This lid closes the control box of a lime sprayer and carries its emergency stop. The box stands on an open shelf and is splashed and hosed, so the lid has to shed water and press evenly on a gasket. We build five a year.

Seen from above, with zero at the middle: the box is 160 x 130 mm outside with 8 mm corners. On its rim lies a foam gasket, 6 mm wide and 3 mm thick. At (±72, ±57) stand 6 mm pegs, 2 mm above the rim, drilled for 2.9 mm tapping screws. Cable glands stick out of the walls, the highest point of them 13 mm below the rim.

The stop button has a 16 mm threaded neck and a nut below, and belongs at (10, 32). A palm may hit it with 100 N.

The pegs do the metering: a flat underside that lands on them squeezes the 3 mm foam to 2 mm, by a third, however hard the screws are driven. So the lid needs only four 3.4 mm holes over the pegs and a level face.

To keep the hose's jet off the foam, a skirt hangs 10 mm down all round. With the lid 2 mm above the rim it overlaps the box by 8 mm and ends 5 mm above the glands. It stands 0.5 mm off the walls, so a slightly warped print still goes on. Top and skirt are 3 mm thick, which makes the lid 167 x 137 mm outside.

The button sits in a 16.3 mm hole. It lies well inside the supported edge, so the blow bends the top; 3 mm is my choice, to be tested with the 100 N.

I print it in PA12 powder. Five a year don't pay for a mould, and milling a skirted lid from solid would waste most of the block.

The model, in CadQuery:

```python
"""Box lid."""

import cadquery as cq

BOX = (160, 130, 64)
BOX_WALL = 3
BOX_R = 8
LID_T = 3
LID_SKIRT = 10
STOP_AT = (10, 32)
CLEAR = {3: 3.4, 4: 4.5, 5: 5.5, 6: 6.6, 8: 9}


def pad(w, d, r, z0, z1):
    return (
        cq.Workplane("XY", origin=(0, 0, z0))
        .box(w, d, z1 - z0, centered=(True, True, False))
        .edges("|Z")
        .fillet(r)
    )


size = BOX
buttons = [STOP_AT]

w, d = size[0] + 1, size[1] + 1
lid = pad(w + 2 * BOX_WALL, d + 2 * BOX_WALL, BOX_R + 0.5 + BOX_WALL, -LID_SKIRT, LID_T)
lid = lid.cut(pad(w, d, BOX_R + 0.5, -LID_SKIRT, 0))
lid = (
    lid.faces(">Z")
    .workplane(origin=(0, 0, LID_T))
    .rarray(size[0] - 2 * BOX_R, size[1] - 2 * BOX_R, 2, 2)
    .hole(CLEAR[3])
    .faces(">Z")
    .workplane(origin=(0, 0, LID_T))
    .pushPoints(buttons)
    .hole(16.3)
)

result = lid
```
